This is the drive wheel's body in a robot vacuum, between the gearbox and a TPU tyre that is moulded over it. All distances run along the axle from the gear case's face toward the robot's middle. The tyre's tread has a radius of 34 mm and lies between 1 and 17 mm; a fixed plate follows at 18.5 mm. The gear's hexagonal nose, 6.5 mm across flats and slightly tapered, reaches from 3 to 11 mm and has a hole for a 2.9 mm screw in its end, whose head is 2.4 mm high. Round the nose a 19.6 mm bearing housing sticks out to 4.3 mm, and hair and grit should be kept from it. Its opening is 13.3 mm wide; in it the bearing's inner ring, 10.6 mm across, ends at 3 mm, and the hub rests on that. The wheel passes on 0.3 N m, or 0.8 N m at a jam, and 200 N when someone steps on the robot right above it. Make 60,000 a year.

Hot TPU is injected round this body, so it needs a plastic that keeps its shape at that heat. PA6 does, and it is tough enough for the hub. It is injection moulded.

The rim has a radius of 29 mm in the middle and 28.85 mm at its edges, because the mould parts at mid-width; the tyre covers that line. A 2 mm web joins rim and hub at 11 to 13 mm. The screw's head then ends at 15.4 mm, inside the rim. On the rim's edge it would hit the plate, which is only 1.5 mm away.

The hub's hexagon is 0.1 mm larger than the nose and has the same taper. Six ribs, 1.4 mm thick, stiffen the web against a foot's load.

A ring on the web reaches round the bearing housing and overlaps it by 3.3 mm, with about 1 mm between them. Hair has to find its way round that edge before it gets to the bearing.

CAD program (FreeCAD, mm):

```python
"""Wheel. z = 0 is the gear case's face, and the robot's middle lies toward -z: 11 mm in the brief is z = -11 here."""

import math
import FreeCAD as App
import Part
from FreeCAD import Vector

DRAFT = 0.6  # degrees
SCREW, SMALL = 2.9, 2.2  # thread-forming screws
CLEAR = {SCREW: 3.2, SMALL: 2.5}
NEAR_SEAT = 2
HEX_NOSE = 6.5
BEARINGS = {"684": (4, 9, 4, 5.6), "688": (8, 16, 5, 10.6), "6800": (10, 19, 5, 12.9), "6802": (15, 24, 5, 17.9)}  # bore, outside, width, inner ring
TYRE_W = 16
RIM_OUT = 29
WHEEL_WEB = (-13, -11)


def polar(r, azimuth):
    return r * math.cos(math.radians(azimuth)), r * math.sin(math.radians(azimuth))


def bar(r0, r1, azimuth, width, z0, z1):
    """A radial rib from r0 to r1, narrowing by the draft from z0 to z1."""
    less = abs(z1 - z0) * math.tan(math.radians(DRAFT))
    a, b = width / 2, width / 2 - less
    section = Part.makePolygon([Vector(r0, -a, z0), Vector(r0, a, z0), Vector(r0, b, z1), Vector(r0, -b, z1), Vector(r0, -a, z0)])
    rib = Part.Face(section).extrude(Vector(r1 - r0, 0, 0))
    return rib.rotated(Vector(0, 0, 0), Vector(0, 0, 1), azimuth)


def hexagon(across, z0, z1, draft=0):
    ends = ((across, z0), (across - 2 * abs(z1 - z0) * math.tan(math.radians(draft)), z1))
    return Part.makeLoft([Part.makePolygon([Vector(*polar(size / math.sqrt(3), 60 * (k % 6)), z) for k in range(7)]) for size, z in ends], True, True)


def turned(profile):
    """A profile of (r, z) revolved about the z axis."""
    points = [Vector(r, 0, z) for r, z in profile]
    return Part.Face(Part.makePolygon(points + points[:1])).revolve(Vector(0, 0, 0), Vector(0, 0, 1), 360)


WHEEL_Z = (-1 - TYRE_W, -1)  # the tyre's two edges
WHEEL_MID = sum(WHEEL_Z) / 2


def rim_profile():
    return [(RIM_OUT - 0.15, WHEEL_Z[0]), (RIM_OUT, WHEEL_MID), (RIM_OUT - 0.15, WHEEL_Z[1])]


(low, high), nose = WHEEL_WEB, NEAR_SEAT - BEARINGS["688"][2]
wheel = turned([(0, low), (RIM_OUT - 2, low), (RIM_OUT - 1.9, WHEEL_Z[0]), *rim_profile(), (RIM_OUT - 1.85, WHEEL_Z[1]), (RIM_OUT - 2, high), (0, high)])

# hub, and the ring round the bearing housing
hub = Part.makeCone(10.6 / 2 + (nose - high) * math.tan(math.radians(DRAFT)), 10.6 / 2, nose - high, Vector(0, 0, high))
ring = turned([(10.8, high), (12.4, high), (12.25, WHEEL_Z[1]), (10.95, WHEEL_Z[1])])
ribs = [bar(12.2, RIM_OUT - 1.8, a, 1.4, high, -4) for a in range(30, 360, 60)]
wheel = wheel.multiFuse([hub, ring] + ribs).removeSplitter()

wheel = wheel.cut(hexagon(HEX_NOSE + 0.1, nose, high, DRAFT))
wheel = wheel.cut(Part.makeCylinder(CLEAR[SCREW] / 2, nose - low, Vector(0, 0, low)))

result = wheel.removeSplitter()
Part.show(result)
```
